Pellets reach a swinging manger through a hose, and we need the stub that the hose ends on. It stands on the back of the manger's pan, 2 mm stainless sheet, over a slot 81 mm long up the pan and 44 mm wide. The slot's middle is the datum. At home the pan is 14° off plumb, with its foot toward the hose's side. In use it swings 20° the other way. The hose comes from above and ends in a rubber cuff of 54 mm bore, which laps your end by 25 mm under a clip 12 mm wide. Pellets must slide by their own weight in every position, at 40° or steeper. Dusty, washed daily. 1,000 a year.

The cuff sets the outside at 54 mm. The angle is what I can choose. At 35° to the pan the stub stands 69° above level at home and 49° with the manger swung out, so pellets slide throughout.

It is 304 stainless tube with a 1.5 mm wall, sawn square at one end and mitred at the other, then welded to the pan. The mitre opens the 51 mm bore to an oval 89 mm long, so the slot lies inside it. That slot leaves a rim of sheet up to 4 mm wide inside the stub, where dust can gather. At the stub's lower end the rim is a sill nearly 4 mm high, which also holds back wash water and the last pellets. So I've asked the pan's designer to cut an oval the size of the mitred bore instead, 89 mm up the pan and 51 mm wide, about the same middle. The stub fits over either opening, but only the oval takes the sill away.

Along its axis the stub is 100 mm long. The mitre shortens one side to about 61 mm, which still leaves the cuff its 25 mm and the clip's screw room above the pan.

CAD program (build123d, mm):

```python
"""Feed spigot. The origin is the slot's middle, on the pan's back; z runs up the stub's axis, at 35 degrees to the pan."""

from build123d import *

MIDDLE = [(0, 0)]


def level(z):
    """Sketch in x, y; grows upward."""
    return Plane.XY.offset(z)


FEED_D = 54
FEED_WALL = 1.5
FEED_SPIGOT_L = 100
FEED_LEAN = 35


def bosses(plane, spots, d, height, mode=Mode.ADD):
    with BuildSketch(plane) as sketch:
        with Locations(*spots):
            Circle(d / 2)
    extrude(sketch.sketch, amount=height, mode=mode)


def holes(plane, spots, d, depth):
    bosses(plane, spots, d, depth, Mode.SUBTRACT)


def round_tube(plane, d, wall, length):
    bosses(plane, MIDDLE, d, length)
    holes(plane, MIDDLE, d - 2 * wall, length)


with BuildPart() as piece:
    round_tube(level(-FEED_D), FEED_D, FEED_WALL, FEED_D + FEED_SPIGOT_L)
    split(bisect_by=Plane(Rot(0, 90 - FEED_LEAN, 0)), keep=Keep.TOP)

result = piece.part
```
